- For occasional wet work, a splash guard of thin sheet hangs on the front of a grinding machine. This peg carries one side of it.
- Places: two pegs on the upright front face of the base, 279 mm to the left and right of its middle and 550 mm above the floor.
- Wall there: cast iron, 16 mm thick, which may be drilled and tapped.
- Guard: hung on and lifted off from the front by hand, without tools. Its two round holes will be cut to suit the pegs.
- Load: allow 50 N downward on each peg.
- Surroundings: abrasive dust, and coolant at times. The pegs stay on the machine when the guard is off.
- 400 a year.

The guard must find both pegs easily and then hang close to the wall. So each peg has a groove next to the wall, 26 mm in diameter and 3 mm wide, then a lip, 30 mm in diameter and 2 mm long, and a cone in front of it. Over 9 mm the cone narrows to 16 mm and leads the guard's hole up over the lip.

On a plain, level seat nothing but friction would keep the guard there: the cone falls away in front of it, so a knock or the machine's shaking could walk the sheet off the peg. In the groove the sheet hangs behind a lip 2 mm high, and comes off only when it is lifted.

One M8 cap screw passes through a 9 mm hole along the axis. Its head is 13 mm wide, less than the peg's nose, so the sheet can't catch behind it. The peg is 14 mm long, and a screw of 25 mm therefore reaches 11 mm into the 16 mm wall.

50 N is little for an M8 screw, so strength doesn't decide the material. Free-cutting steel is chosen because the whole peg is turned and drilled from bar. It is blackened.

The model, in CadQuery:

```python
"""Guard peg. A splash guard hangs on the two pegs for wet work."""

import cadquery as cq

# profile of (radius, z), with the 0.5 chamfer at the foot and the groove that holds the guard behind a lip
peg = (
    cq.Workplane("XZ")
    .polyline([(4.5, 0), (13 - 0.5, 0), (13, 0.5), (13, 3), (15, 3), (15, 5), (8, 14), (4.5, 14)])
    .close()
    .revolve(360, (0, 0, 0), (0, 1, 0))
)

result = peg
```
